- We need 3,000 hand knobs a year, one per blood centrifuge. The knob clamps a clear cover on the rotor, lifts it off, and when slackened lets it turn.
- Heights start at the hub's flat top. The hub has a 12.97 mm land up to 4 mm, then an M12 × 1.75 stud from 7 to 19 mm. A screw head and its 8.8 mm washer stand on the stud, up to 25.6 mm.
- The clamped cover is 2.5 mm thick, with its underside at 4 mm and an 18.5 mm hole. Below, it is free out to 16 mm radius.
- Glass tubes up to 1.8 mm thick lie at height 0, from 11 mm radius outward.
- The cover's scale starts at 22 mm radius and must stay visible. The closed lid is at 57 mm.
- Hand torque 0.4 N m; speed 11,000 rpm. About 5 g mm of unbalance stops the machine.
- Wiped with 70% ethanol, washed in detergent.

Balance decides how this knob is made. It weighs about 58 g, and thread play could let it sit 0.1 mm off centre: 5.8 g mm, enough to stop the machine. A 13 mm pilot bore on the hub's land cuts the offset to 0.015 mm, or 0.9 g mm. Turning aluminium bar lets pilot and thread be cut in one chucking, on one axis.

The M12 thread runs from the pilot to the top, and its 10.1 mm minor diameter clears the screw's washer.

The 18 mm spigot ends 2 mm inside the tubes. A circlip on it carries the cover, with 0.3 mm of play for turning. The clip reaches over the tubes, so its groove starts 1.5 mm up the spigot, 0.7 mm above the thickest tube.

At 0.4 N m the thread presses with 0.4 / (0.2 × 0.012) = 170 N. The 28 mm shoulder spreads that to 0.5 MPa on the cover.

The knurled grip is 42 mm across, just inside the scale. A 7 mm deep well in its top removes 13 g.

CAD program (CadQuery, mm):

```python
"""Knob. z = 0 is the spigot's lower end, 1 mm above the hub's flat top when the cover is clamped."""

import cadquery as cq

STUD_D = 12
KNOB_D, KNOB_H, KNURL_H, NECK_D, SPIGOT_D, SPIGOT_H = 42, 30, 17, 28, 18, 5.5  # the knurl is drawn smooth
PILOT_D = 13
PILOT_H = 6
WELL_D, WELL_BOSS_D, WELL_H, WELL_EDGE, KNOB_ROUND = 36, 21, 7, 0.6, 2
CLIP_Z, CLIP_D, CLIP_W = 1.5, 17, 1.3  # groove for a DIN 471 circlip 18

r, spigot, groove, under, bore, pilot = KNOB_D / 2, SPIGOT_D / 2, CLIP_D / 2, KNOB_H - KNURL_H, STUD_D / 2, PILOT_D / 2

well = (
    cq.Workplane("XY", origin=(0, 0, KNOB_H))
    .circle(WELL_D / 2)
    .circle(WELL_BOSS_D / 2)
    .extrude(-WELL_H)
)

knob = (
    cq.Workplane("XZ")
    .polyline([
        (bore, PILOT_H + 0.2), (pilot, PILOT_H), (pilot, 0), (spigot, 0),
        (spigot, CLIP_Z), (groove, CLIP_Z), (groove, CLIP_Z + CLIP_W), (spigot, CLIP_Z + CLIP_W),
        (spigot, SPIGOT_H), (NECK_D / 2, SPIGOT_H), (NECK_D / 2, under), (r - 1, under),
        (r, under + 1), (r, KNOB_H), (bore, KNOB_H),
    ])
    .close()
    .revolve(360, (0, 0, 0), (0, 1, 0))
    .faces(">Z")
    .edges(cq.selectors.RadiusNthSelector(-1))
    .fillet(KNOB_ROUND)
    .cut(well)
)

# bore, boss and well edges on the top
knob = knob.faces(">Z").edges("%CIRCLE").sort(lambda e: e.radius())[:3].chamfer(WELL_EDGE)

result = knob
```
